Between the parachute's canopy and the aircraft all cords meet in one part. Above it are eleven suspension lines of 4 mm cord, and below it four bridles of 6 mm cord, which spread at 45° to the aircraft. All are held by knots: the lines' knots pull up against the underside, the bridles' knots pull down against the top.

At a 6 g opening the canopy pulls with 2.17 kN in all. Each bridle then takes 770 N.

Before that, the part lies packed with canopy and cords in a round cup 99 mm across, where every cubic centimetre is short. It is thrown out with the cloth, so it mustn't snag or cut anything. Yearly need: 60.

A disc spreads eleven lines evenly and drops flat into the cup. I mill it from 6061 plate in two set-ups, 96 mm in diameter, so it slides out of the 99 mm cup.

The lines pass through eleven 4.5 mm holes on an 82 mm circle, in a rim 7.94 mm thick. The bridles use four 6.5 mm holes on a 28 mm circle. Lines pull up near the rim and bridles pull down near the middle, so the disc bends across its diameter with about 21 N m. At the weakest line of holes that is about 65 MPa, far below yield.

That leaves metal to remove. A pocket 68 mm across thins the middle to 5 mm and partly sinks the bridles' knots. Six 10 mm holes lighten it further. The ring is then tumbled, which takes off the burrs, and anodised.

Tumbling alone would leave a ring that can cut its cords. Each bridle bends through 45° over the lower edge of its hole with 770 N, and the lines lean outward over the upper edges of theirs, but tumbling rounds an edge by only 0.1 to 0.2 mm. So the bridle holes' lower edges and the line holes' upper edges are milled to a smooth radius of 2 mm. The lower ones take the second set-up.

CAD program (build123d, mm):

```python
"""Collector ring."""

import math
from build123d import *

GORES = 22
RING_D = 96
RING_H = 7.94
RING_WEB = 5
RING_POCKET = 68
CANOPY_SWING = (4.7, 2.2, -46)
LINE_D, LINE_R, BRIDLE_D, BRIDLE_R, CORD_PLAY, RING_WINDOWS = 4, 41, 6, 14, 0.5, (6, 27, 10)
CORD_EDGE = 2  # radius of the edges that the cords bend over


def polar(radius, degrees):
    return radius * math.cos(math.radians(degrees)), radius * math.sin(math.radians(degrees))


def circle_of(diameter, count=4, start=45):
    return [polar(diameter / 2, start + 360 * k / count) for k in range(count)]


def polygon(points):
    return Face(Wire.make_polygon([Vector(*p) for p in points]))


def turned(profile):
    """The solid of revolution about Z of a list of (radius, z)."""
    return Solid.revolve(polygon([(r, 0, z) for r, z in profile]), 360, Axis.Z)


count, radius, d = RING_WINDOWS
with BuildPart() as ring:
    add(turned([(0, 0), (RING_D / 2, 0), (RING_D / 2, RING_H), (RING_POCKET / 2, RING_H), (RING_POCKET / 2, RING_WEB), (0, RING_WEB)]))
    with PolarLocations(LINE_R, GORES // 2):
        Hole((LINE_D + CORD_PLAY) / 2)
    with Locations(*circle_of(2 * BRIDLE_R, start=45 - CANOPY_SWING[2])):
        Hole((BRIDLE_D + CORD_PLAY) / 2)
    with PolarLocations(radius, count):
        Hole(d / 2)
    for cord, z in ((LINE_D, RING_H), (BRIDLE_D, 0)):  # lines leave upward, bridles downward
        fillet(ring.edges().filter_by(GeomType.CIRCLE).filter_by(lambda e: abs(e.radius - (cord + CORD_PLAY) / 2) < 0.01 and abs(e.center().Z - z) < 0.01), CORD_EDGE)

result = ring.part
```
